- This fixed disc carries the pointer that the time is read at, and keeps a turning dial on its hub.
- Datum: the dial's axis; Z = 0 is the floor of the dial's well; angles run anticlockwise from the right, seen from the front.
- The pointer must stand at 46 degrees.
- The hub is 8.4 mm across and ends at Z 12.5. It has a D-shaped socket, 5.8 mm at the mouth, with its flat 2.1 mm below the axis and 0.6 degrees of taper on each side. The socket ends at Z 7 on a web 1.5 mm thick with a 2.4 mm hole, open from behind.
- The number ring turns round the disc: face at Z 14.0, recess at Z 13.6 out to radius 10.9, bore radius 4.5.
- A thumb presses on the centre with 50 N.
- 500,000 a year, seen and touched by the user.

A D-shaped stem fills the hub's socket, so the pointer can go in only one way. It has the same 0.6 degree taper and sits about 0.01 mm clear of the sides. Its end lands on the web at Z 7, which takes the thumb's 50 N on some 18 mm², or about 3 MPa.

A 2.2 x 6.5 mm thread-forming screw comes from behind. After the 1.5 mm web, 5 mm of it holds in the stem. The pilot hole stops 1.4 mm below the front face, so nothing shows.

The disc is 21.4 mm across and 1.1 mm thick. It lies in the ring's recess with 0.1 mm beneath it, which keeps the dial from lifting. A collar behind it ends 0.3 mm above the hub. The front edge is rounded by 0.5 mm, and the arrow is engraved 0.3 mm deep. ABS moulds all this in a two-plate tool, parted at the back of the disc.

CAD program (FreeCAD, mm):

```python
"""Centre disc."""

from math import radians, tan

import FreeCAD as App
import Part
from FreeCAD import Vector

DRAFT = 0.6
END_PLAY = 0.3
SMALL_PILOT = 1.7
POINTER = 46
HUB = 8.4
HUB_WEB = (5.5, 7)
STEM = 5.8
KEY_FLAT = 2.1
RING_BACK = 12.5
DISC_RADIUS, DISC_BACK, DISC_FACE, ENGRAVING = 10.7, 13.7, 14.8, 0.3
ARROW = [(10.3, 0), (7.5, 1.1), (7.5, -1.1)]  # the pointer that the time is read at


def drafted(d, depth):
    """The size of a post that is d across at its tip, so far below the tip."""
    return d + 2 * depth * tan(radians(DRAFT))


disc = Part.makeCylinder(DISC_RADIUS, DISC_FACE - DISC_BACK, Vector(0, 0, DISC_BACK))
rim = [e for e in disc.Edges if e.BoundBox.ZMin > (DISC_BACK + DISC_FACE) / 2]
disc = disc.makeFillet(0.5, rim)

# collar against a thumb on the rim
collar_height = DISC_BACK - (RING_BACK + END_PLAY)
collar = Part.makeCone(
    HUB / 2,
    drafted(HUB, collar_height) / 2,
    collar_height,
    Vector(0, 0, DISC_BACK - collar_height),
)

# The centre disc's stem. The screw draws its end onto the hub's web;
# its flat, about 0.01 mm clear of the socket's, keeps the pointer at its angle.
stem_length = DISC_BACK - HUB_WEB[1]
lean = stem_length * tan(radians(DRAFT))
stem = Part.makeCone(STEM / 2 - lean, STEM / 2, stem_length, Vector(0, 0, HUB_WEB[1]))
beyond_flat = Part.Face(
    Part.makePolygon(
        [
            Vector(-STEM, -KEY_FLAT, DISC_BACK),
            Vector(-STEM, -KEY_FLAT + lean, HUB_WEB[1]),
            Vector(-STEM, -STEM, HUB_WEB[1]),
            Vector(-STEM, -STEM, DISC_BACK),
            Vector(-STEM, -KEY_FLAT, DISC_BACK),
        ]
    )
).extrude(Vector(2 * STEM, 0, 0))
stem = stem.cut(beyond_flat)

pilot_depth = DISC_BACK - 0.3 - HUB_WEB[1]
pilot = Part.makeCone(
    drafted(SMALL_PILOT, pilot_depth) / 2,
    SMALL_PILOT / 2,
    pilot_depth,
    Vector(0, 0, HUB_WEB[1]),
)

arrow_points = [Vector(x, y, DISC_FACE - ENGRAVING) for x, y in ARROW]
arrow = Part.Face(Part.makePolygon(arrow_points + arrow_points[:1])).extrude(
    Vector(0, 0, ENGRAVING)
)
arrow.rotate(Vector(0, 0, 0), Vector(0, 0, 1), POINTER)

result = disc.fuse(collar).fuse(stem).cut(pilot).cut(arrow).removeSplitter()
Part.show(result)
```
